This part closes the top of a small camera aircraft's body. Datum: seam z = 0, rotors' centre x = y = 0, x aft.

1. Meet the lower shell along (-171, ±29), (-28, ±94), (20, ±78), (126, ±29).
2. Ten 2.2 mm screws rise through that shell at x/±y: -162/25, -148/32, -98/54, 14/71, 74/44.
3. Arm roots, 50 wide and 25 high, butt at (-136.8, ±77.7) and (65.7, ±88.5), heading 117° and 41° from aft. A tongue 20 wide and 13 high enters from each. Its ears (top z = 1) take four such screws, 13 and 25 inboard, 16.5 either side.
4. Carry an antenna at z = 73.5 on two screws at x = ±5. Its plug needs a 3.4 x 7.4 opening. A lamp's lens, 51 wide, stands at x = 111 to 130, 4 past the tail; the lamp's board hangs at z = 1.5 from two more screws at (107.5, ±10).
5. Propellers pass from z = 57 up, beyond 93 mm from the centre.
6. Hold the battery lid shut by its rear rim (x = 117.8, top z = -0.2), released by a fingertip.
7. Outdoors, 0 to 40 °C; 2,500 a year.

The shell needs a light skin, many screw points and a spring catch in one piece, so it is injection moulded in PC-ABS with 1.5 mm walls. The side walls lean 3° for release.

The canopy stays below z = 57 where the propellers pass. Only a hollow fin on the centreline rises to 73.5, carrying the antenna and its cable. It narrows upward, so the core draws out below.

Screw bosses are 4.6 mm across with 1.7 mm pilots. At the ten seam screws their ends reach 0.8 mm below the seam to locate in the lower shell. Stubs meet the arm roots, with notches for the tongues.

The catch is a tongue cut free of the tail's sill, 5.4 wide and 2.6 thick, with its barb 26 mm from the root. With a modulus of 2,300 MPa its rate is 3 x 2,300 x 7.9 / 26³ = 3.1 N/mm. Lifting it 2 mm off the rim takes about 6 N.

The model, in CadQuery:

```python
"""Upper shell."""

import math
import cadquery as cq

MOTOR_X = 194
ARMS = {  # motor's place, length from the joint, angle to +x
    "front": dict(motor=(-MOTOR_X, 190), length=126, angle=117),
    "rear": dict(motor=(MOTOR_X, 200), length=170, angle=41),
}
SIDES = (-1, 1)  # left, right
CORNERS = [(kind, side) for kind in ARMS for side in SIDES]
DRAFT = 1
LAND, LAND_DRAFT = 4, 3  # upright band on each side of a seam
CREASE_R = 3.5
PILOT, PILOT_DEEP, SCREW_HOLE = 1.7, 5.4, 2.5  # for 2.2 tapping screws
BOSS_D = 4.6
BOSS_SPIGOT = 0.8
PLAY = 0.2
WALL = 1.5
PLAN, PLAN_R = [(-171, 29), (-28, 94), (20, 78), (126, 29)], 8  # nose, shoulder, hip, tail
RIDGE = [(-185, 46), (-145, 51), (-105, 54), (-65, 54), (-25, 49), (15, 39), (55, 27), (95, 14.5), (135, 2.5)]
RIDGE_Y, FLANK_ANGLE, APEX = 34, 37, (-102, 36, 54)
CANOPY_R = dict(ridge=6, cheek=5, nose=3.5, rim=3, blend=5)
BAND = [(-104, 49.5), (-65, 49.5), (-25, 45), (15, 36.5), (55, 25), (95, 13), (135, 1)]  # the sunk middle of the canopy
BAND_NOSE, BAND_Y = (-175, 0), 26.5
STEP_X, STEP_PITCH, STEPS, STEP_H, STEP_Y = 38, 5.5, 10, 1.3, 25  # ribs across the tail
FIN = [(30, -9, 64, 24), (41, -8, 53, 19), (52, -6, 44, 16), (63, -3, 33, 14), (74, 0, 23, 12)]  # height, middle, length, width
FIN_TOP, FIN_SCREW_X = 73.5, 5
FIN_SLOT = (3.4, 7.4)  # passes the satellite receiver's plug
TONGUE_W, TONGUE_T, TONGUE_Y, TONGUE_SLIT = 5.4, 2.6, (-22, 7), 0.9  # the catch, a spring tongue cut from the tail's sill: width, thickness, root and tip
BARB_Y, BARB_W, BARB_L, BARB_DEEP, BARB_RAMP = 4, 5.6, 4.4, (2.2, 2.6), 1.2
SILL_X, TAIL_WINDOW = 117.9, (111, 25.5)
LENS_WALL = 1.5
STUBS = {"front": (62, 26), "rear": (84, 37)}  # length into the body, and the crest's height there
STUB_SCREWS, STUB_PILOT = (-13, -25), 7.6
BODY_SCREWS = [(-162, 25), (-148, 32), (-98, 54), (14, 71), (74, 44)]
LAMP_BOARD = (14, 27, 1)
LAMP_HOLES = 20
TAIL_LAMP = (107.5, 1.5)
ROOT_Y, CREST = 25, (25, 4.5)  # half width; height and half width of the ridge
JOINT_GAP = 0.3
SCREW_INSET = 8.5
PLUG_Y = 10
PLUG_Z = (-3, 13)
PLUG_EAR = 1


def tan(degrees):
    return math.tan(math.radians(degrees))


def both_sides(points):
    return [(x, s * y) for x, y in points for s in SIDES]


def between(rows, x):
    """Reads a table of (x, value) at x."""
    (x0, v0), (x1, v1) = next(pair for pair in zip(rows, rows[1:]) if x <= pair[1][0])
    return v0 + (v1 - v0) * (x - x0) / (x1 - x0)


def facet(a, b, c, inside):
    """The plane through three points, facing away from a point inside the body."""
    a = cq.Vector(a)
    normal = (cq.Vector(b) - a).cross(cq.Vector(c) - a).normalized()
    return cq.Plane(a, None, normal if normal.dot(a - cq.Vector(inside)) > 0 else normal * -1)


def mirrored(a, b, c, inside):
    return [facet(*[(x, s * y, z) for x, y, z in (a, b, c)], inside) for s in SIDES]


def trim(part, planes, wall=0):
    """Cuts away what lies in front of the planes."""
    for plane in planes:
        part = part.cut(cq.Workplane(plane).workplane(offset=-wall).box(1000, 1000, 500, centered=(True, True, False)))
    return part


def creases(part, ridges=True):
    """The ridges, or the valleys, where two faces meet at an angle."""
    body, found = part.val(), []
    for edge in body.Edges():
        faces = edge.ancestors(body, "Face").Faces()
        middle = edge.positionAt(0.5)
        a, b = faces[0].normalAt(middle), faces[-1].normalAt(middle)
        if math.degrees(a.getAngle(b)) > 10 and body.isInside(middle + (a - b).normalized() * 0.1) != ridges:
            found.append(edge)
    return found


def rod(d, x, y, start, end):
    """A plain hole along z."""
    return cq.Workplane(origin=(x, y, start)).circle(d / 2).extrude(end - start)


def peg(d, x, y, start, end, draft=DRAFT * 0.6):
    """A moulded boss along z, d across at start and widening toward end."""
    return cq.Solid.makeCone(d / 2, d / 2 + (end - start) * tan(draft), end - start, cq.Vector(x, y, start))


def pad(length, width, start, end, radius=0, draft=DRAFT * 0.6):
    """A moulded rib, pad or pocket along z, with these sizes at start and widening toward end."""
    rims = []
    for z, grow in ((start, 0), (end, abs(end - start) * tan(draft))):
        rim = cq.Sketch().rect(length + 2 * grow, width + 2 * grow)
        if radius:
            rim = rim.vertices().fillet(radius + grow).reset()
        rims.append(rim.moved(cq.Location(cq.Vector(0, 0, z))))
    return cq.Workplane().placeSketch(*rims).loft(ruled=True)


def block(xs, ys, zs):
    size = [abs(b - a) for a, b in (xs, ys, zs)]
    return cq.Workplane().box(*size).translate((sum(xs) / 2, sum(ys) / 2, sum(zs) / 2))


def arm_place(kind, side):
    """An arm's joint face, in the body's coordinates; x runs out along the arm."""
    arm = ARMS[kind]
    motor = cq.Vector(arm["motor"][0], side * arm["motor"][1], 0)
    return cq.Location(motor, cq.Vector(0, 0, 1), side * arm["angle"]) * cq.Location(cq.Vector(-arm["length"], 0, 0))


def row_at(rows, x):
    share = (x - rows[0][0]) / (rows[1][0] - rows[0][0])
    return [a + (b - a) * share for a, b in zip(*rows)]


def rhombus(row, wall):
    """The upper half of a beam's section, drawn a little past the seam."""
    x, y, crest, flat = row
    y, lean, corner = y - wall, tan(LAND_DRAFT), wall * tan(22.5)
    right = [(y + 6 * lean, -6), (y - LAND * lean, LAND - corner), (flat - corner, crest - wall)]
    points = right + [(-u, v) for u, v in right[::-1]]
    section = cq.Wire.makePolygon([cq.Vector(x, u, v) for u, v in points], close=True)
    return section.fillet2D(CREASE_R - wall, [v for v in section.Vertices() if v.Z > 0])


def stubs(wall):
    found = []
    joint_face = cq.Plane((-JOINT_GAP, 0, 0), None, (1, 0, tan(DRAFT)))
    for kind, (length, crest) in STUBS.items():
        # along, half width, crest and the crest's half width
        rows = [(0, ROOT_Y, *CREST), (-length, ROOT_Y + 1.5, crest, CREST[1])]
        stub = cq.Workplane(obj=cq.Solid.makeLoft([rhombus(row_at(rows, x), wall) for x in (wall - length, 2)], True))
        stub = trim(stub, [joint_face], wall)
        found += [stub.val().moved(arm_place(kind, s)) for s in SIDES]
    return cq.Workplane().newObject(found)


def plan_prism(wall):
    """The body's plan, drafted away from the seam."""
    corners, inside = [(PLAN[0][0], 0), *PLAN, (PLAN[-1][0], 0)], (0, 0, 0)
    part = cq.Workplane().box(400, 300, 130)
    for k, ((x0, y0), (x1, y1)) in enumerate(zip(corners, corners[1:])):
        inward = cq.Vector(y1 - y0, x0 - x1, 0).normalized() * tan(LAND_DRAFT)
        planes = mirrored((x0, y0, 0), (x1, y1, 0), (x0 + inward.x, y0 + inward.y, 1), inside)
        part = trim(part, planes[:2 if 0 < k < len(PLAN) else 1], wall)
    upright = [e for e in part.val().Edges() if abs(e.tangentAt(0.5).z) > 0.9]
    return part.newObject(upright).fillet(PLAN_R - wall)


def band(wall):
    """What the sunk band takes out of the canopy."""
    crown = [(x + wall * 0.3 * (k == 0), z - wall * 1.03) for k, (x, z) in enumerate(BAND)]
    nose = (BAND_NOSE[0], BAND_NOSE[1] - wall * 1.22)
    part = (
        cq.Workplane("XZ", origin=(0, 40, 0))
        .moveTo(*crown[0])
        .spline(crown[1:], includeCurrent=True)
        .lineTo(crown[-1][0], 70)
        .lineTo(nose[0], 70)
        .lineTo(*nose)
        .close()
        .extrude(80)
    )
    return trim(part, mirrored((0, BAND_Y, 0), (1, BAND_Y, 0), (0, BAND_Y + tan(LAND_DRAFT), 1), (0, 0, 0)), -wall)


def fin(wall):
    sections = [
        cq.Workplane(origin=(x, 0, z)).ellipse(length / 2 - wall * 1.1, width / 2 - wall).val()
        for z, x, length, width in FIN
    ]
    part = cq.Workplane(obj=cq.Solid.makeLoft(sections))
    return trim(part, [cq.Plane((0, 0, FIN_TOP), None, (0, 0, 1))], wall)


def canopy_section(x, z, wall):
    top, y = z - wall * 1.03, RIDGE_Y - wall * tan(FLANK_ANGLE / 2)
    low = top - 90 * tan(FLANK_ANGLE)
    points = [(-y, top), (-y - 90, low), (y + 90, low), (y, top)]
    section = cq.Wire.makePolygon([cq.Vector(x, u, v) for u, v in points], close=True)
    return section.fillet2D(CANOPY_R["ridge"] - wall, [v for v in section.Vertices() if v.Z > top - 1])


def upper_skin(wall):
    inside, nose, shoulder, foot, outside = (0, 0, 10), PLAN[0], PLAN[1], -6, wall == 0

    def rounded(part, radius, chosen, ridges=True):
        return part.newObject([e for e in creases(part, ridges) if chosen(e.positionAt(0.5))]).fillet(CANOPY_R[radius])

    part = cq.Workplane(obj=cq.Solid.makeLoft([canopy_section(x, z, wall) for x, z in RIDGE]))
    part = trim(part, [cq.Plane((0, 0, foot), None, (0, 0, -1)), cq.Plane((nose[0] - 5, 0, 0), None, (-1, 0, 0))])
    part = trim(part, mirrored((*nose, LAND), (*shoulder, LAND), APEX, inside), wall)
    if outside:
        part = rounded(part, "cheek", lambda c: c.z > foot + 0.1 and nose[0] - 4 < c.x < 0 and abs(c.y) > 1)
    part = trim(part, [facet((nose[0], -1, LAND), (nose[0], 1, LAND), APEX, inside)], wall)
    if outside:
        part = rounded(part, "nose", lambda c: c.z > LAND and c.x < 0)
    part = part.intersect(plan_prism(wall))
    if outside:
        part = rounded(part, "rim", lambda c: c.z > foot + 0.1)
    part = part.cut(band(wall))
    part = part.union(stubs(wall).add(fin(wall)))
    part = trim(part, [cq.Plane((0, 0, 0 if outside else -1), None, (0, 0, -1))])
    if outside:
        part = rounded(part, "blend", lambda c: not BAND_Y - 5 < abs(c.y) < BAND_Y + 4.5, ridges=False)
    return part


def stub_screws():
    """As shell_screws: a spigot's ear lies between the bosses."""
    places = [
        (arm_place(*corner) * cq.Location(cq.Vector(x, s * (ROOT_Y - SCREW_INSET), 0))).toTuple()[0]
        for corner in CORNERS for x in STUB_SCREWS for s in SIDES
    ]
    return [(x, y, PLUG_Z[0], PLUG_EAR) for x, y, _ in places]


def shell_screws():
    """x, y and the heights of the lower and the upper boss."""
    return [(*p, 0, 0) for p in both_sides(BODY_SCREWS)]


def body_screws():
    return shell_screws() + stub_screws()


def upper_bosses(screws, reach):
    """Bosses that hang from an upper shell. Where nothing lies between, their ends enter the lower bosses."""
    return cq.Workplane().newObject(
        [peg(BOSS_D, x, y, high - BOSS_SPIGOT * (low == high), high + reach) for x, y, low, high in screws]
    )


def pilot_holes(screws, deep=PILOT_DEEP):
    return cq.Workplane().newObject(
        [rod(PILOT, x, y, high - 2, high + deep - BOSS_SPIGOT * (low == high)).val() for x, y, low, high in screws]
    )


def plug_notch():
    """The gate in an end wall through which a spigot passes."""
    return pad(7, 2 * PLUG_Y + PLAY, PLUG_Z[1] + PLAY / 2, -4, draft=DRAFT)


def stub_notches():
    notch = plug_notch().val()
    return cq.Workplane().newObject(
        [notch.moved(arm_place(*corner) * cq.Location(cq.Vector(-1, 0, 0))) for corner in CORNERS]
    )


def tail_window():
    return pad(24, 2 * TAIL_WINDOW[1], WALL, 20, draft=DRAFT).translate((TAIL_WINDOW[0] + 12, 0, 0))


def tail_steps():
    steps = cq.Workplane("XZ", origin=(0, STEP_Y, 0))
    for x in (STEP_X + k * STEP_PITCH for k in range(STEPS)):
        z0, z1 = between(BAND, x), between(BAND, x + STEP_PITCH - 1)
        steps = steps.polyline([
            (x - 1, z0 - 0.6),
            (x + STEP_PITCH - 1.2, z1 - 0.6),
            (x + STEP_PITCH - 1.6, z1 + STEP_H),
            (x - 1, z0 + 0.1),
        ]).close()
    return steps.extrude(2 * STEP_Y)


def tail_lamp_screws():
    return [(TAIL_LAMP[0], s * LAMP_HOLES / 2, TAIL_LAMP[1] - LAMP_BOARD[2], TAIL_LAMP[1]) for s in SIDES]


def tongue():
    """The catch's spring, thicker than the sill and rooted in a block, and its barb: the lid's rim lifts it as the lid shuts, and its upright face then holds the rim."""
    (root, tip), back, start, end = TONGUE_Y, SILL_X + BARB_L, LENS_WALL + PLAY - TAIL_WINDOW[1], PLAN[-1][0] - PLAY
    inside = (SILL_X, 0, 0)
    barb = pad(BARB_L - 0.1, BARB_W, -BARB_DEEP[1], 0).translate((SILL_X + BARB_L / 2, BARB_Y, 0))
    barb = trim(barb, [
        facet((SILL_X, -1, -BARB_DEEP[0]), (SILL_X, 1, -BARB_DEEP[0]), (back - BARB_RAMP, 0, -BARB_DEEP[1]), inside),
        facet((back - BARB_RAMP, -1, -BARB_DEEP[1]), (back - BARB_RAMP, 1, -BARB_DEEP[1]), (back, 0, BARB_RAMP - BARB_DEEP[1]), inside),
    ])
    return (
        barb
        .union(block((SILL_X, SILL_X + TONGUE_W), (root, tip), (0, TONGUE_T)))
        .union(block((SILL_X, end), (start, root), (0, TONGUE_T)))
    )


def fin_slot(start, end):
    return pad(*FIN_SLOT, end, start, radius=1, draft=DRAFT)


def tongue_slit():
    (root, tip), back = TONGUE_Y, SILL_X + TONGUE_W + TONGUE_SLIT
    return block((back - TONGUE_SLIT, back), (root, tip + TONGUE_SLIT), (-1, WALL + 0.1)).union(
        block((SILL_X - 1, back), (tip, tip + TONGUE_SLIT), (-1, WALL + 0.1))
    )


def make_upper_shell():
    tail, cheek = PLAN[-1][0], TAIL_WINDOW[1] + WALL / 2
    bosses = block((SILL_X, tail), (-cheek, cheek), (0, WALL))  # the sill and its two cheeks
    for x, y in both_sides([((SILL_X + tail) / 2, cheek)]):
        bosses = bosses.union(pad(tail - SILL_X, WALL, 0, 10).translate((x, y, 0)))
    bosses = bosses.union(upper_bosses(body_screws() + tail_lamp_screws(), 40))
    bosses = bosses.intersect(upper_skin(WALL * 0.7))

    shell = (
        upper_skin(0)
        .union(tail_steps())
        .cut(upper_skin(WALL))
        .union(bosses)
        .cut(pilot_holes(shell_screws()))
        .cut(pilot_holes(stub_screws(), STUB_PILOT))
        .cut(pilot_holes(tail_lamp_screws(), PILOT_DEEP + 0.6))
        .cut(tail_window())
        .cut(tongue_slit())
        .cut(stub_notches())
        .union(tongue())
    )
    for x in (-FIN_SCREW_X, FIN_SCREW_X):
        shell = shell.cut(rod(SCREW_HOLE, x, 0, FIN_TOP - WALL - 0.5, FIN_TOP + 1))
    return shell.cut(fin_slot(FIN_TOP - WALL - 0.5, FIN_TOP + 1))


result = make_upper_shell()
```
